- What it does: gives a robot vacuum's drive wheel its grip on hard floor, carpet and 15 mm door sills.
- Datum: wheel axis, 34.5 mm above the floor.
- Hub: plastic rim 59 mm in diameter and 22 mm wide. Twelve rounded keys across its full width rise 0.9 mm above it.
- Load: 15 N on the floor, 0.33 N m rated torque, 0.6 N m at peak, both directions.
- Room: 36.5 mm radius from the axis and 23.5 mm across: 0.5 mm beside the hub toward the robot's middle, where the bottom cover's wall is nearest, and 1 mm on the outer side.
- It must not mark floors or creep round the hub, and it should run quietly on tiles.
- Two per robot, 300,000 a year.

At peak torque the hub pushes on the tyre with 0.6 / 0.0295 = 20 N. A stretched ring could creep under that, so TPE is moulded directly over the hub. It closes round the twelve keys and needs no fitting step.

The axle height sets the diameter at 69 mm. The tyre is as wide as the hub, 22 mm, which leaves 0.5 mm on the inner side and 1 mm on the outer. The rubber is 5 mm thick, with 2.8 mm left under the grooves and 1.9 mm where a groove crosses a key.

Grooves 2.2 mm deep form two rows of sixteen blocks whose edges can catch a sill. The rows are half a pitch apart, so a block in one row meets the floor beside a gap in the other and the wheel runs more smoothly. Each half of the mould forms one row and draws straight off. The outer edges are bevelled by 1.2 mm.

CAD program (CadQuery, mm):

```python
"""Tyre. Two rows of blocks, half a pitch apart. The wheel axis is z, with the tyre's inner face at 0."""

import math
import cadquery as cq

DRAFT = 0.5
WHEEL_R = 34.5
TYRE_W = 22
TREAD_BLOCKS = 16
RIM_R = 29.5

pitch = 360 / TREAD_BLOCKS
narrowing = TYRE_W * math.tan(math.radians(DRAFT))

groove = (
    cq.Workplane("XY")
    .polyline([(WHEEL_R - 2.2, -1.9), (WHEEL_R + 1, -2.9), (WHEEL_R + 1, 2.9), (WHEEL_R - 2.2, 1.9)])
    .close()
    .extrude(TYRE_W / 2)
)
notch = (
    cq.Workplane("XZ", origin=(RIM_R - 0.6, 0, 0))
    .polyline([(0, 0), (narrowing - 1.5, 0), (-1.5, TYRE_W), (0, TYRE_W)])
    .close()
    .revolve(360, (0, 0), (0, 1))
)

# the bore narrows by its draft towards z = 0
part = (
    cq.Workplane("XZ")
    .polyline([
        (RIM_R - narrowing, 0),
        (WHEEL_R - 1.2, 0),
        (WHEEL_R, 1.2),
        (WHEEL_R, TYRE_W - 1.2),
        (WHEEL_R - 1.2, TYRE_W),
        (RIM_R, TYRE_W),
    ])
    .close()
    .revolve(360, (0, 0), (0, 1))
)
for k in range(TREAD_BLOCKS):
    part = part.cut(groove.rotate((0, 0, 0), (0, 0, 1), pitch * k))
    part = part.cut(groove.translate((0, 0, TYRE_W / 2)).rotate((0, 0, 0), (0, 0, 1), pitch * (k + 0.5)))
for k in range(12):
    part = part.cut(notch.rotate((0, 0, 0), (0, 0, 1), 30 * k))

result = part
```
